A radar antenna has a row of small square copper patches above an aluminium base. Each patch needs a support at its middle that also earths it there.

- The patch is 40 × 40 × 0.5 mm, about 7 g, with a plain underside that must stand 5 mm above the base.
- The base is anodised and 15 mm thick, with a 4.0 mm through hole under the middle of each patch.
- Two probes rise through 5 mm holes whose centres are 12 mm from that middle. Stay at least 4 mm from the edges of those holes.
- Launch gives 6 g in vacuum-rated hardware; there is no other load.
- The electrical path from patch to base must be metal, apart from the joints.
- 24 are needed, all in one year.

The part is a post and an earth lead in one, so it is turned from copper, like the patch above it.

The head is 6 mm across and exactly 5 mm high, which sets the patch's height. Its edge stays 12 − 2.5 − 3 = 6.5 mm from the probe holes. Below it a spigot of 3.95 mm goes 5 mm into the 4.0 mm hole. That centres the post and leaves 0.05 mm on the diameter for adhesive. A 0.5 mm chamfer leads it in.

Both joints are bonded, so the adhesive has to conduct. The base's anodic film does not, and would cut the patch off from earth. The 4.0 mm holes must therefore be finished to size after anodising, and the spigots bonded to their bare walls the same day. The load hardly counts: 7 g at 6 g is 0.4 N on a face of 28 mm², or 0.015 MPa. The shoulder seats on the base, so the depth of the hole does not affect the 5 mm.

CAD program (OpenSCAD, mm):

```openscad
// S-feed spacer.

$fn = 96;

BOND = 0.05; // glue line in a round seat, on the diameter
LEAD = 0.5; // lead-in chamfer
S_SPACER_T = 5;
S_SPACER_D = 6;
S_SPIGOT = 4;

module spacer() {
    r = S_SPACER_D / 2;
    spigot_r = (S_SPIGOT - BOND) / 2;

    rotate_extrude()
        polygon([
            [0, -S_SPACER_T],
            [spigot_r - LEAD, -S_SPACER_T],
            [spigot_r, -S_SPACER_T + LEAD],
            [spigot_r, 0],
            [r, 0],
            [r, S_SPACER_T],
            [0, S_SPACER_T]
        ]);
}

spacer();
```
